Between two belt stages in a robot arm runs a short upright shaft, and its bearings need a housing that can slide to tension the second belt. Heights count from the frame's seat, x from the shaft toward the driven pulley. The seat has M5 threads at x ±10, y ±50. Two angular contact bearings, 12 x 28 x 8 mm, stand from height 2 to 18. The shaft's 36 mm flange turns above height 22. A pulley, 88 mm across with its belt, reaches down to height 13 and is hollow inside 70 mm. The belt pulls with up to 675 N, preload included, toward +x at height 45. The housing must move 2 mm either way, set and locked from above with the pulley on; a fixed lug, 14 mm high, faces it at x 57. The yearly need is 600.

The belt pulls 35 mm above the middle of the bearings, a moment of 675 × 0.035 = 24 N m, so both seats must be one true bore. I mill the housing from a 6061 block and bore it from above in one setting: 27.98 mm for a light press, with a ledge of 24 mm bore below and a circlip groove above.

The barrel is 36 mm across and 21.5 mm high. It rises inside the hollow pulley and stops 0.5 mm under the shaft's flange. The foot is 11 mm thick, 2 mm below the pulley. Its four slots lie 51 mm from the axis, where a key passes outside the belt.

A nose, 14 mm wide, reaches out to x 46 and holds an M5 thread 16 mm deep. The bolt's head pushes on the lug and drives the housing back against the belt's pull.

CAD program (OpenSCAD, mm):

```openscad
// Bearing housing. Its slots lie outside the pulley, where a key reaches them from above.

$fn = 96;
eps = 0.01;

// M5
PITCH = 0.8;
TAP_DRILL = 4.2;
CLEAR = 5.5;

LEAD_IN = 0.5;
DRILL_POINT = 140;
IDLER_PAD_H = 10;
HOUSING_TRAVEL = 4;
BEARING_D = 28;
BEARING_W = 8;
BEARING_H = 12;
BEARING_LEDGE = 4;
BEARING_SEAT_D = BEARING_D - 0.02;  // N7
HOUSING_D = 36;
HOUSING_H = 21.5;
HOUSING_PLATE = [38, 113];
HOUSING_PLATE_R = 6;
HOUSING_PLATE_T = 11;
HOUSING_PITCH = [20, 100];
HOUSING_NOSE = 46;  // it holds the second belt's tension bolt
HOUSING_NOSE_W = 14;
HOUSING_NOSE_R = 10;
HOUSING_TAP = 16;
CIRCLIP_GROOVE = 29.4;
CIRCLIP_SLOT = 1.3;

BEARING_TOP = BEARING_H + 2 * BEARING_W;
HOUSING_SEAT = IDLER_PAD_H + HOUSING_H - BEARING_H;

module hole(d, depth) {
    translate([0, 0, -depth]) cylinder(d = d, h = depth);
}

// A bore with a lead-in at its mouth.
module seat(d, depth) {
    rotate_extrude()
        polygon([
            [0, eps], [d / 2 + LEAD_IN, eps], [d / 2 + LEAD_IN, 0],
            [d / 2, -LEAD_IN], [d / 2, -depth], [0, -depth]
        ]);
}

function drilled_depth(depth) = depth + 3 * PITCH;

// A blind thread, with the core hole beyond it.
module tapped(size, depth) {
    r = TAP_DRILL / 2;
    floor_z = -drilled_depth(depth);
    rotate_extrude()
        polygon([
            [0, eps], [size / 2, eps], [size / 2, -depth], [r, -depth],
            [r, floor_z], [0, floor_z - r / tan(DRILL_POINT / 2)]
        ]);
}

module slot(travel, d) {
    hull()
        for (i = [-1, 1])
            translate([i * travel / 2, 0]) circle(d = d);
}

module housing_outline() {
    // fillets between the plate and its nose
    offset(r = -HOUSING_NOSE_R) offset(delta = HOUSING_NOSE_R) {
        offset(r = HOUSING_PLATE_R)
            square([for (s = HOUSING_PLATE) s - 2 * HOUSING_PLATE_R], center = true);
        translate([0, -HOUSING_NOSE_W / 2]) square([HOUSING_NOSE, HOUSING_NOSE_W]);
    }
}

module housing() {
    difference() {
        union() {
            linear_extrude(HOUSING_PLATE_T) housing_outline();
            cylinder(d = HOUSING_D, h = HOUSING_H);
        }
        translate([0, 0, HOUSING_H]) {
            seat(BEARING_SEAT_D, HOUSING_SEAT);
            hole(BEARING_D - BEARING_LEDGE, HOUSING_H + eps);
        }
        translate([0, 0, BEARING_TOP - IDLER_PAD_H + CIRCLIP_SLOT])
            hole(CIRCLIP_GROOVE, CIRCLIP_SLOT);
        translate([HOUSING_NOSE, 0, HOUSING_PLATE_T / 2])
            rotate([0, 90, 0]) tapped(5, HOUSING_TAP);
        for (i = [-1, 1], j = [-1, 1])
            translate([i * HOUSING_PITCH[0] / 2, j * HOUSING_PITCH[1] / 2, -eps])
                linear_extrude(HOUSING_PLATE_T + 2 * eps)
                    slot(HOUSING_TRAVEL, CLEAR);
    }
}

housing();
```
